Under the heater of an electric table grill lies a tray that catches water, fat and spills. The user takes it out through either open long side, without tools and with the hot plate above still in place, and washes it.

Datum: the centre of the chassis floor's top face.
- The floor is 380 mm long between end walls, with 16 mm radii at their feet, and 230 mm wide.
- Four beads rise 2 mm from the floor, centred 130 mm along and 67 mm across. Each is 44 x 8 mm at its base, with 45° flanks, and runs lengthwise. They must hold the tray when the grill is carried.
- The reflector above is 43 mm over the floor.
- Capacity at least 0.5 litre.
- Air is wanted between tray and floor.
- Radiant heat, hot fat, salt, dishwashing. 30,000 a year.

The tray must be shallow, washable and held by beads only 2 mm high. I draw it in one stroke from 0.6 mm DC01 steel, in its enamelling grade, and coat it with black vitreous enamel, which stands heat and fat.

It measures 368 x 214 mm, which leaves 6 mm at each end wall. The walls slope at 70° and the corners are well rounded, which suits both the draw and the enamel. The capacity is about 349 x 195 x 13 mm, or 0.87 litre after radii and ribs.

Four dimples sink 2.5 mm and form the feet, with air under the rest. Their 45° flanks stand 1 mm inside the beads, so the tray can't slide out until one edge is lifted. Three cross ribs, 1.5 mm high, stiffen the floor between the feet. The flange ends in a turned-down lip, which stiffens the rim.

The part in FreeCAD (millimetres):

```python
"""Tray. z = 0 is the underside of its floor, 2.5 mm above the brief's datum."""

from math import radians, sin, tan
import FreeCAD as App
import Part
from FreeCAD import Vector

tray_t, tray_l, tray_w, tray_h, tray_corner = 0.6, 368, 214, 13, 20
tray_lip, tray_flange, tray_slope, lip_slope = 2, 5, 70, 50
tray_r, emboss_r, emboss_slope, emboss_h = 3, 2, 30, 1.5
ribs, rib_pitch, rib_l, rib_w = 3, 67, 150, 12
dimple_d, dimple_x, dimple_y, dimple_h, dimple_slope = 13, 130, 58, 2.5, 45

origin, up = Vector(0, 0, 0), Vector(0, 0, 1)


def rise(run, angle):
    return run * tan(radians(angle))


def bends(points):
    """Lines through the points (x, z, r) in the XZ plane, each corner rounded to its r."""
    corners = [Vector(x, 0, z) for x, z, r in points]
    curves, start = [], corners[0]
    for i in range(1, len(points) - 1):
        corner, r = corners[i], points[i][2]
        if r == 0:
            curves.append(Part.LineSegment(start, corner))
            start = corner
            continue
        back = (corners[i - 1] - corner).normalize()
        ahead = (corners[i + 1] - corner).normalize()
        half = back.getAngle(ahead) / 2
        first = corner + back * (r / tan(half))
        last = corner + ahead * (r / tan(half))
        middle = corner + (back + ahead).normalize() * (r / sin(half) - r)
        curves += [Part.LineSegment(start, first), Part.Arc(first, middle, last)]
        start = last
    curves.append(Part.LineSegment(start, corners[-1]))
    return curves


def sheet(profile):
    """The sheet's section between its underside (t = 0) and its top side (t = tray_t)."""
    under, top = bends(profile(0)), bends(profile(tray_t))
    inner = Part.LineSegment(under[-1].EndPoint, top[-1].EndPoint)
    outer = Part.LineSegment(top[0].StartPoint, under[0].StartPoint)
    curves = under + [inner] + top[::-1] + [outer]
    return Part.Face(Part.Wire([c.toShape() for c in curves]))


def wall_profile(t):
    """Lip, flange and wall, x being the distance from the axis of the tray's corner."""
    lip = tray_corner - tray_lip + rise(t, lip_slope / 2)
    mouth = tray_corner - tray_lip - tray_flange - rise(t, tray_slope / 2)
    foot = mouth - rise(tray_h, 90 - tray_slope)
    return [
        (tray_corner, tray_h + t - rise(tray_corner - lip, lip_slope), 0),
        (lip, tray_h + t, emboss_r + t),
        (mouth, tray_h + t, tray_r + t),
        (foot, t, tray_r + 2 - t if t else 0),  # the underside's foot is filleted later
        (0, t, 0),
    ]


def rib_profile(t):
    base = rib_w / 2 + rise(t, emboss_slope / 2)
    return [
        (rib_w / 2 + emboss_r, t, 0),
        (base, t, emboss_r - t),
        (base - rise(emboss_h, 90 - emboss_slope), t + emboss_h, emboss_r + t),
        (0, t + emboss_h, 0),
    ]


def dimple_profile(t):
    rim = dimple_d / 2 - rise(t, dimple_slope / 2)
    return [
        (dimple_d / 2 + emboss_r, t, 0),
        (rim, t, emboss_r + t),
        (rim - rise(dimple_h, 90 - dimple_slope), t - dimple_h, emboss_r - t),
        (0, t - dimple_h, 0),
    ]


# flange with its turned-down lip
x, y = tray_l / 2 - tray_corner, tray_w / 2 - tray_corner
section = sheet(wall_profile)
side = section.translated(Vector(x, y, 0))
back = section.rotated(origin, up, 90).translated(Vector(-x, y, 0))
half = [
    side.extrude(Vector(0, -2 * y, 0)),
    side.revolve(Vector(x, y, 0), up, 90),
    back.extrude(Vector(2 * x, 0, 0)),
    back.revolve(Vector(-x, y, 0), up, 90),
]
floor = Part.makeBox(2 * x, 2 * y, tray_t, Vector(-x, -y, 0))
tray = floor.multiFuse(half + [s.rotated(origin, up, 180) for s in half])
tray = tray.removeSplitter().Solids[0]
foot_edges = [e for e in tray.Edges if e.BoundBox.ZMax < 0.01]
tray = tray.makeFillet(tray_r + 2, foot_edges)

openings, pressings = [], []

# cross ribs rise
end, reach = (rib_l - rib_w) / 2, rib_w / 2 + emboss_r
section = sheet(rib_profile).translated(Vector(0, end, 0))
half = [
    section.extrude(Vector(0, -2 * end, 0)),
    section.revolve(Vector(0, end, 0), up, 180),
]
rib = half + [s.rotated(origin, up, 180) for s in half]
a, b = Vector(reach, -end, 0), Vector(reach, end, 0)
c, d = Vector(-reach, end, 0), Vector(-reach, -end, 0)
slot = Part.Wire([
    Part.LineSegment(a, b).toShape(),
    Part.Arc(b, Vector(0, end + reach, 0), c).toShape(),
    Part.LineSegment(c, d).toShape(),
    Part.Arc(d, Vector(0, -end - reach, 0), a).toShape(),
])
opening = Part.Face(slot).extrude(Vector(0, 0, tray_t))
for i in range(ribs):
    place = Vector((i - (ribs - 1) / 2) * rib_pitch, 0, 0)
    openings.append(opening.translated(place))
    pressings += [s.translated(place) for s in rib]

# the dimples that it stands on sink
dimple = sheet(dimple_profile).revolve(origin, up, 360)
opening = Part.makeCylinder(dimple_d / 2 + emboss_r, tray_t)
for x in (-dimple_x, dimple_x):
    for y in (-dimple_y, dimple_y):
        openings.append(opening.translated(Vector(x, y, 0)))
        pressings.append(dimple.translated(Vector(x, y, 0)))

result = tray.cut(openings).multiFuse(pressings).removeSplitter()
Part.show(result)
```
